Raised middle of a robot's lid, one per machine, 150 a year. It stands on a flat rim with a 364 x 330 mm opening. Origin: lid centre, on top of the rim.

The flat top must be at z 28. It carries:
- a hose mast at x -104, on a foot 110 x 112, with M4 screws at (0, ±50) and (±49, ±36) from the mast;
- a battery opening round x 79, for an upstand 120 x 212 outside that is welded in;
- a hinge foot reaching x 175, with M4 screws at (169, ±11);
- a press-in M5 stud socket for a 7.1 mm hole at (-7, 0).

On the rim stand hand knobs at (0, ±182), with a 12 mm boss and a 25 mm head from z 10 to 18, and screw heads 9.5 across at (±196, 0). Fingers must get round the knobs.

Rain and spray must run off, and none may get in. The mast has its own reinforcement underneath.

The knobs and the hinge pull the shape in opposite ways. A knob's head reaches in to y 169.5, so an upright side wall on a 342 mm foot, at y 171, would hit it. The sides therefore lean in by 25 mm over the height, and the boss stays about 5 mm clear. At the ends the hinge foot reaches to x 175, so there the slope runs in only 12 mm, from x 188 to 176; the foot's last 1.6 mm overhang the start of the bend.

The foot is 376 x 342 mm, which brings its edge over the rim all round the opening for the weld and leaves 3 mm to the screw heads. The sides' edges touch the rim; those of the ends stand 0.5 mm above it, a root gap that the weld fills. Corners cut by 26 mm give four more facets.

All eight slopes are bent from the top, one piece of laser-cut 2 mm 5052. The seams between them are TIG welded and ground, so water has no way in there. The eight M4 screws and the socket's head also go through the top, and are bedded in polyurethane sealant.

The battery opening is 120.4 x 212.4 mm, 0.2 mm round the upstand for its weld. The other holes are 4.5 mm for the M4 screws and 7.1 for the socket. The two for the hinge come within 2.2 mm of the bend, which would pull them out of round, so they are drilled after bending.

CAD program (build123d, mm):

```python
"""Lid crown."""

import math
from functools import cache
from build123d import *

CLEAR = {3: 3.4, 4: 4.5, 5: 5.5, 6: 6.6, 8: 9}
STANDOFF_HOLE = {3: 4.2, 4: 7.1, 5: 7.1}
SEAM, RELIEF = 0.4, 0.6  # root gap between two folded faces; how far a bend stops short of a corner; the weld metal that fills them isn't drawn
BATTERY_X = 79
LID_T = 2
RIM_Z = 185
CROWN_BASE, CROWN_RUN, CROWN_CORNER, LID_TOP = (376, 342), (12, 25), 26, 215  # the side slopes lean away from the knobs
HATCH = (152, 242)
COAMING = (120, 212)
COAMING_T = 2
HATCH_OPENING = (COAMING[0] + SEAM, COAMING[1] + SEAM, 2 * COAMING_T + SEAM / 2)  # length, width, corner radius
TAB_HOLE = 10
HATCH_KNOB_X = BATTERY_X - HATCH[0] / 2 - TAB_HOLE
HINGE_AT = (159, 0, 226)
HINGE_SCREW_Y = 11
HINGE_FOOT = (16, 10)
POST_X = -104
FOOT_SCREWS = [(0, 50), (0, -50), (49, 36), (49, -36), (-49, 36), (-49, -36)]
UP = (Align.CENTER, Align.CENTER, Align.MIN)
SIDES = (1, -1)


def up(z):
    return Pos(0, 0, z)


def inset(points, by):
    """A clockwise outline with each edge moved inward by its own distance."""
    lines = []
    for (x0, y0), (x1, y1), d in zip(points, [*points[1:], points[0]], by):
        length = math.hypot(x1 - x0, y1 - y0)
        a, b = (y1 - y0) / length, (x0 - x1) / length
        lines.append((a, b, a * x0 + b * y0 + d))
    return [((c * e - b * f) / (a * e - b * d), (a * f - c * d) / (a * e - b * d)) for (a, b, c), (d, e, f) in zip([lines[-1], *lines], lines)]


def rod(places, d, length, mode=Mode.ADD):
    """A cylinder that stands on each place."""
    with Locations(*places):
        Cylinder(d / 2, length, align=UP, mode=mode)


def holes(places, d, depth):
    """A hole down from each place."""
    rod([p * up(-depth) for p in places], d, depth + 0.5, Mode.SUBTRACT)


def folded(t, faces, parents):
    """Sheet of thickness t and inner bend radius t. faces: the corners of its outer faces, anticlockwise from outside.
    parents: for each face after the first, the face that it is bent from. Other faces that share an edge meet in a seam."""
    faces = [[Vector(p) for p in face] for face in faces]
    rims = [list(zip(face, [*face[1:], face[0]])) for face in faces]
    normals = [sum((a.cross(b) for a, b in rim), Vector()).normalized() for rim in rims]
    folds = {frozenset(pair) for pair in enumerate(parents, 1)}
    solids, bends = [], {}
    for i, (rim, normal) in enumerate(zip(rims, normals)):
        setbacks, bent = [], {}
        for k, (a, b) in enumerate(rim):
            way, setback = (b - a).normalized(), 0
            for j, other in enumerate(rims):
                for c, d in other if j != i else []:
                    if (c - a).cross(way).length + (d - a).cross(way).length < 1e-4 and min((c - a).dot(way), (b - a).length) - max((d - a).dot(way), 0) > 1:
                        angle = normal.get_angle(normals[j])
                        convex = normal.cross(normals[j]).dot(way) > 0
                        setback = t * math.tan(math.radians(angle / 2))
                        if frozenset((i, j)) in folds:
                            setback *= 2 if convex else 1
                            bent[k, j] = (angle, convex)
                        else:
                            setback += SEAM / 2
            setbacks.append(setback)
        plane = Plane(rim[0][0], rim[0][1] - rim[0][0], -normal)
        flat = inset([tuple(plane.to_local_coords(a))[:2] for a, _ in rim], setbacks)
        points = [plane.from_local_coords(p) for p in flat]
        solids.append(Solid.extrude(Face(Wire.make_polygon(points)), normal * -t))
        for (k, j), how in bent.items():
            a, b = points[k], points[(k + 1) % len(points)]
            first, last = [(b - a).normalized() * RELIEF * any(n == (k + step) % len(points) for n, _ in bent) for step in (-1, 1)]
            bends[i, j] = (a + first, b - last, *how)
    for child, parent in enumerate(parents, 1):
        (a, b, angle, convex), (c, d, *_) = bends[parent, child], bends[child, parent]
        way, normal = (b - a).normalized(), normals[parent]
        a, b = a + way * max((d - a).dot(way), 0), a + way * min((c - a).dot(way), (b - a).length)
        axis = Axis(a - normal * 2 * t, way) if convex else Axis(a + normal * t, -way)
        solids.append(Solid.revolve(Face(Wire.make_polygon([a, b, b - normal * t, a - normal * t])), angle, axis))
    return solids[0].fuse(*solids[1:], tol=1e-4).clean()


def level(size, z):
    """A level rectangle, anticlockwise from above."""
    return [(i * size[0] / 2, j * size[1] / 2, z) for i, j in ((1, -1), (1, 1), (-1, 1), (-1, -1))]


def crown(size, z0, z1, run, corner):
    """A flat top with cut corners, its four slopes and its four corner facets; run is in x and in y."""
    base, full = level(size, z0), [Vector(p) for p in level((size[0] - 2 * run[0], size[1] - 2 * run[1]), z1)]
    top = [p + (full[(k + step) % 4] - p).normalized() * corner for k, p in enumerate(full) for step in (-1, 1)]
    slopes = [[top[(2 * k + 2) % 8], top[2 * k + 1], base[k], base[(k + 1) % 4]] for k in range(4)]
    return [top, *slopes, *[[top[2 * k + 1], top[2 * k], base[k]] for k in range(4)]]


FOOT_HINGE_SCREWS = [Pos(HINGE_AT[0] + HINGE_FOOT[1], s * HINGE_SCREW_Y, LID_TOP) for s in SIDES]


@cache
def make_lid_crown():
    """Stands on z = 0, the rim's top. The seams between its facets are welded and ground."""
    high = LID_TOP - RIM_Z - LID_T
    lift = LID_T * CROWN_RUN[1] / math.hypot(CROWN_RUN[1], high - 1)
    with BuildPart() as lid:
        add(folded(LID_T, crown(CROWN_BASE, lift, high, CROWN_RUN, CROWN_CORNER), [0] * 8))
        with BuildSketch(Plane.XY.offset(high)):
            with Locations((BATTERY_X, 0)):
                RectangleRounded(*HATCH_OPENING)
        extrude(amount=-LID_T, mode=Mode.SUBTRACT)
        holes([*[Pos(POST_X + x, y, high) for x, y in FOOT_SCREWS], *[up(high - LID_TOP) * p for p in FOOT_HINGE_SCREWS]], CLEAR[4], LID_T)
        holes([Pos(HATCH_KNOB_X, 0, high)], STANDOFF_HOLE[5], LID_T)
    return lid.part


result = make_lid_crown()
```
